A robot's base has a connector box behind it, and this part closes the box at one side. Two are needed per robot, left and right, so 3,000 a year.

Datum: floor level, on the centre plane, at the base casting's rear face.

- The casting has M6 threads 196 mm off the centre plane, 51 and 171 mm up.
- The rear panel's inner face lies 202 mm behind the casting. Its M6 screws enter from behind, 261 mm off the centre plane, 51 and 171 mm up. Nobody can hold a nut inside.
- The rear panel ends 280 mm off the centre plane. Its own flanges, turned forward along top and bottom, stop 246 mm off the centre plane. From there outward its corners are cut away, 11 mm high, and this part has to close them.
- The floor plate's top is 22 mm up, the lid's underside 200 mm up.
- The lid's edge is 221 mm off the centre plane at the casting and 282 mm from 60 mm behind it.
- Weld spatter and splashes; the seams get sealer. The maker has no stamping press.

The wall has to run from a narrow casting out to a wide rear panel, so one strip with three bends does it: a flange on the casting, a slant outward, a straight wall, and a flange against the panel's inside. I laser cut it from 3 mm DC01 steel and bend it, since there is no press.

It is 178 mm high and fills the space between floor plate and lid. The front flange has 6.6 mm holes, and its screws are driven from behind while the box is still open. The rear flange is 33.7 mm deep and has 8.75 mm holes for self-clinching M6 nuts, because nobody can reach inside once the panel is on.

Both rows of holes lie 60 mm from mid-height. Turned upside down, the same piece therefore fits the other side, and one drawing covers all 3,000. Tumbling takes off the burrs before powder coating.

The model, in CadQuery:

```python
"""Box side, the left one. x runs forward, y to the left, z up from the floor.
The origin lies 385 mm in front of the brief's datum: the casting's rear face is at x = -385."""

import cadquery as cq

SHEET = 3
BEND_R = 3
CLEARANCE = {3: 3.4, 4: 4.5, 6: 6.6, 8: 9, 10: 11, 12: 13.5, 16: 17.5}
CLINCH = {4: (5.4, 7.9, 2), 6: (8.75, 11, 4.1)}

BASE_UNDER = 22
BASE_TOP = 200
BASE_REAR = -385
BOX_REAR, BOX_HALF, BOX_KNEE, BOX_NECK, BOX_LOW, BOX_FLANGE = -590, 280, -445, 218, BASE_UNDER, 28
BOX_MIDDLE = (BOX_LOW + BASE_TOP) / 2
BOX_ROWS = (BOX_MIDDLE - 60, BOX_MIDDLE + 60)
BOX_SIDE_SCREWS = [(BOX_NECK - 22, z) for z in BOX_ROWS]
BOX_PANEL_SCREWS = [(BOX_HALF - 19, z) for z in BOX_ROWS]

MID, BOX_NOTCH = SHEET / 2, BOX_FLANGE + 6
# the path runs along the middle of the sheet
BOX_SIDE = [
    (BASE_REAR - MID, BOX_NECK - 36),
    (BASE_REAR - MID, BOX_NECK),
    (BOX_KNEE, BOX_HALF - MID),
    (BOX_REAR + 3 * MID, BOX_HALF - MID),
    (BOX_REAR + 3 * MID, BOX_HALF - BOX_NOTCH + 0.3),
]


def fold(path, start, end):
    """A strip that is bent along its path, which turns to the left."""
    spots = [cq.Vector(x, y, 0) for x, y in path]
    normals = [(b - a).normalized().cross(cq.Vector(0, 0, 1)) for a, b in zip(spots, spots[1:])]
    mitres = [(a + b) * (MID / (1 + a.dot(b))) for a, b in zip(normals[:1] + normals, normals + normals[-1:])]
    outer = [(p + m).toTuple()[:2] for p, m in zip(spots, mitres)]
    inner = [(p - m).toTuple()[:2] for p, m in zip(spots, mitres)]
    strip = cq.Workplane("XY", origin=(0, 0, start)).polyline(outer + inner[::-1]).close().extrude(end - start)
    for bends, radius in ((outer[1:-1], BEND_R + SHEET), (inner[1:-1], BEND_R)):
        for x, y in bends:
            strip = strip.edges(cq.selectors.NearestToPointSelector((x, y, (start + end) / 2))).fillet(radius)
    return strip


def holes(x, d, at):
    """Cutters for holes through the sheet that begins at x."""
    return cq.Workplane("YZ", origin=(x, 0, 0)).pushPoints(at).circle(d / 2).extrude(SHEET)


side = fold(BOX_SIDE, BOX_LOW, BASE_TOP)
side = side.cut(holes(BASE_REAR - SHEET, CLEARANCE[6], BOX_SIDE_SCREWS))
# Holes for self-clinching nuts
side = side.cut(holes(BOX_REAR + SHEET, CLINCH[6][0], BOX_PANEL_SCREWS))

result = side
```
